Four cable sleeves leave the drum of a robot's base through an opening into its connector box. This part anchors them there, so that their rolling loops in the drum keep their length.

Heights are from the base's underside, widths from its centre plane.

- Sleeves: 20 mm thick, at ±22 and ±66, height 38. Each is gripped by an M32 x 1.5 cable gland, 36 mm across flats, with a lock nut.
- Opening in the casting: 186 mm wide, from height 16 to 120.
- Two M5 threads in the wall beside it, at ±98.5, height 38.
- Room in the box: above height 8, and within ±131.
- The harness is made up beforehand, with connectors too large for the gland holes. It must go in and come out whole.
- The sleeves push and pull lightly as the robot turns.
- Dry, closed box.
- Quantity: 400 a year.

Since finished sleeves cannot be threaded through closed holes, each gland hole is open at the top. A 21 mm slot lets the 20 mm sleeve drop in from above, and the gland then slides along it into its 32.5 mm hole. The slot is much narrower than the gland, so the gland cannot climb out.

The forces are light and the shape is flat: 3 mm mild steel, laser-cut and zinc plated. At 218 mm wide it overlaps the opening by 16 mm on each side, enough for the two screws. It runs from height 13 to 62. That leaves almost 9 mm of metal below the gland holes, lips 11.6 mm high on both sides of each slot, and 11.5 mm between neighbouring holes. The rest of the opening above it stays free.

CAD program (CadQuery, mm):

```python
"""Harness plate, drawn flat: x runs from the base's centre plane, y is the height above its underside, z the thickness."""

import cadquery as cq

CLEAR = {3: 3.4, 4: 4.5, 5: 5.5, 6: 6.6, 8: 9, 10: 11, 12: 13.5, 14: 15.5, 16: 18, 25: 25.5, 32: 32.5}
LOOP_GLAND = 32
LOOP_D = 20
NECK_PLATE = (218, 13, 62, 3)
NECK_SCREW_X = 98.5
LOOP_X = (22, 66)
LOOP_Z = 38
LOOPS = {"welding": (-1, 0), "power A": (-1, 1), "signal": (1, 0), "power B": (1, 1)}  # side (1 is -x), place in LOOP_X

NECK_SCREWS = [(side * NECK_SCREW_X, LOOP_Z) for side in (1, -1)]

width, low, high, thickness = NECK_PLATE
loops = [(-way * LOOP_X[lane], LOOP_Z) for way, lane in LOOPS.values()]

result = (
    cq.Workplane("XY")
    .moveTo(0, (low + high) / 2)
    .rect(width, high - low)
    .extrude(thickness)
    .edges("|Z")
    .fillet(4)
    .pushPoints(NECK_SCREWS)
    .circle(CLEAR[5] / 2)
    .cutBlind(thickness)
    .pushPoints(loops)
    .circle(CLEAR[LOOP_GLAND] / 2)
    .cutBlind(thickness)
    .pushPoints([(x, y + high / 2) for x, y in loops])
    .rect(LOOP_D + 1, high)
    .cutBlind(thickness)
)
```
